- 100,000 a year, for the first gear stage of a battery toy.
- Datum: the motor's front face, distances along its shaft.
- The motor shaft is steel, 2.0 mm in diameter and knurled. It ends at 9 mm. The motor's boss ends at 1.6 mm.
- It drives an acetal crown gear at 3:1. That gear has 24 teeth of module 0.5 on its face, 0.95 mm high, lying 6.1 to 7.2 mm from the datum. Its disc face is 2.7 mm from the shaft's axis.
- The crown gear's hub begins at 10.4 mm and must not be touched.
- Speed 9,400 rpm. Torque 0.7 mN m running, 3.5 mN m when the motor is blocked.
- Greased, indoors, and it should be quiet.

A 3:1 ratio on 24 teeth means 8 teeth, and so small a gear leaves little material round the shaft: about 0.6 mm between bore and tooth root. PA6 is tough enough to be pressed on there without splitting, and it runs well against acetal. It is injection moulded.

Eight standard teeth would be badly undercut. A profile shift of 0.4 thickens their roots, and a shortened addendum of 0.7 keeps the tips from becoming pointed. The tip diameter is 5.1 mm, which clears the crown's disc by 0.15 mm.

The bore is 1.94 mm for a press on the 2 mm shaft, with a lead-in. It is blind and 5 mm deep, so the press ends on its floor and sets the position without a gauge. With the 1 mm floor the pinion reaches from 4 to 10 mm, past the crown's teeth on both sides and 0.4 mm short of the hub.

The model, in CadQuery:

```python
"""Motor pinion. Z = 0 is its open end, 4 mm from the motor's front face; Z runs along the shaft, away from the motor."""

import math
import cadquery as cq

LEAD_IN = 0.3
MODULE = 0.5
PRESSURE_ANGLE = 20
BACKLASH = 0.05
MOTOR_PINION = (8, MODULE, 0.4, 0.7)  # teeth, module, profile shift and addendum in modules
PRESS_BORE = 1.94
BORE_FLOOR = 1
MOTOR_PINION_L = 5


def tan(angle):
    return math.tan(math.radians(angle))


def polar(radius, angle):
    return radius * math.cos(math.radians(angle)), radius * math.sin(math.radians(angle))


def pitch_radius(gear):
    return gear[0] * gear[1] / 2


def tip_radius(gear):
    return pitch_radius(gear) + gear[1] * (gear[2] + gear[3])


def spur(gear):
    """An involute gear's outline, with a tooth on +X."""
    teeth, module, shift, _ = gear
    pitch, tip = pitch_radius(gear), tip_radius(gear)
    base, root = polar(pitch, PRESSURE_ANGLE)[0], pitch - module * (1.25 - shift)
    thick = module * (math.pi / 2 + 2 * shift * tan(PRESSURE_ANGLE)) - BACKLASH

    def involute(radius):
        angle = math.acos(min(1, base / radius))
        return math.tan(angle) - angle

    def half_angle(radius):
        return math.degrees(thick / (2 * pitch) + involute(pitch) - involute(radius))

    foot = max(base, root)
    flank = (foot + tip) / 2
    sketch = cq.Workplane("XY").moveTo(*polar(root, -half_angle(root)))
    for k in range(teeth):
        middle = 360 * k / teeth
        if root < base:
            sketch = sketch.lineTo(*polar(foot, middle - half_angle(foot)))
        sketch = (
            sketch
            .threePointArc(polar(flank, middle - half_angle(flank)), polar(tip, middle - half_angle(tip)))
            .lineTo(*polar(tip, middle + half_angle(tip)))
            .threePointArc(polar(flank, middle + half_angle(flank)), polar(foot, middle + half_angle(foot)))
        )
        if root < base:
            sketch = sketch.lineTo(*polar(root, middle + half_angle(root)))
        if k < teeth - 1:
            sketch = sketch.lineTo(*polar(root, middle + 360 / teeth - half_angle(root)))
    return sketch.close()


def bore(diameter, depth):
    """A hole from its chamfered mouth at Z = 0 to Z = depth."""
    radius = diameter / 2
    return (
        cq.Workplane("XZ")
        .polyline([(0, 0), (radius + LEAD_IN, 0), (radius, LEAD_IN), (radius, depth), (0, depth)])
        .close()
        .revolve(360, (0, 0, 0), (0, 1, 0))
    )


pinion = spur(MOTOR_PINION).extrude(MOTOR_PINION_L + BORE_FLOOR).cut(bore(PRESS_BORE, MOTOR_PINION_L))

result = pinion
```
